Two steel shaft ends face each other with a 2.3 mm gap, and may lie 0.2 mm off line. A loose part between them has to pass 5.8 N m at peak, in both directions, at up to 109 rpm. The driving face is that of a flange 2 mm thick, with two slots 5 mm wide right through it, from 5.3 mm off the axis out to the rim. The driven face has one slot straight across, 5 mm wide and 1.8 mm deep, at right angles to the first pair. Both faces are 23.5 mm across. A 14 mm sleeve on the driving side passes through the middle into a 14.5 mm socket in the driven one, and a fixed bore of 24.5 mm surrounds the joint. It is greased once and closed up. Make 1,200 a year.

The part must slide on both neighbours at once, so it is a ring with one tongue on each face, the two at right angles. Phosphor bronze runs well on steel with one filling of grease.

The body is 2 mm thick in the 2.3 mm gap, which leaves 0.3 mm of end play. Outside and bore are 23.5 and 14.5 mm; the bore clears the sleeve by 0.25 mm, more than the 0.2 mm offset. Tongues 4.92 mm wide slide in the 5 mm slots with 0.08 mm of play, felt as slight backlash.

Each tongue is 1.8 mm high and engages at least 1.5 mm. Peak torque puts 5800 / (2 x 9.5) = 305 N on each end, or 305 / (4.5 x 1.5) = 45 MPa. The ring is turned and parted off from bar, then each tongue is milled straight across and the edges are tumbled.

The model, in CadQuery:

```python
"""Coupling ring. One tongue on each face, at right angles to each other; it is greased."""

import cadquery as cq

COUPLING_D = 23.5
COUPLING_BORE = 14.5
RING_T = 2
TONGUE_W = 4.92
TONGUE_H = 1.8

slider = (
    cq.Workplane("XY", origin=(0, 0, -TONGUE_H))
    .circle(COUPLING_D / 2)
    .circle(COUPLING_BORE / 2)
    .extrude(RING_T + 2 * TONGUE_H)
)

# clear both sides of each tongue
side = (TONGUE_W + COUPLING_D) / 2
for face, way, turn in ((0, -1, 90), (RING_T, 1, 0)):
    waste = (
        cq.Workplane("XY", origin=(0, 0, face))
        .pushPoints([(0, side), (0, -side)])
        .rect(2 * COUPLING_D, COUPLING_D)
        .extrude(way * TONGUE_H)
        .rotate((0, 0, 0), (0, 0, 1), turn)
    )
    slider = slider.cut(waste)

result = slider
```
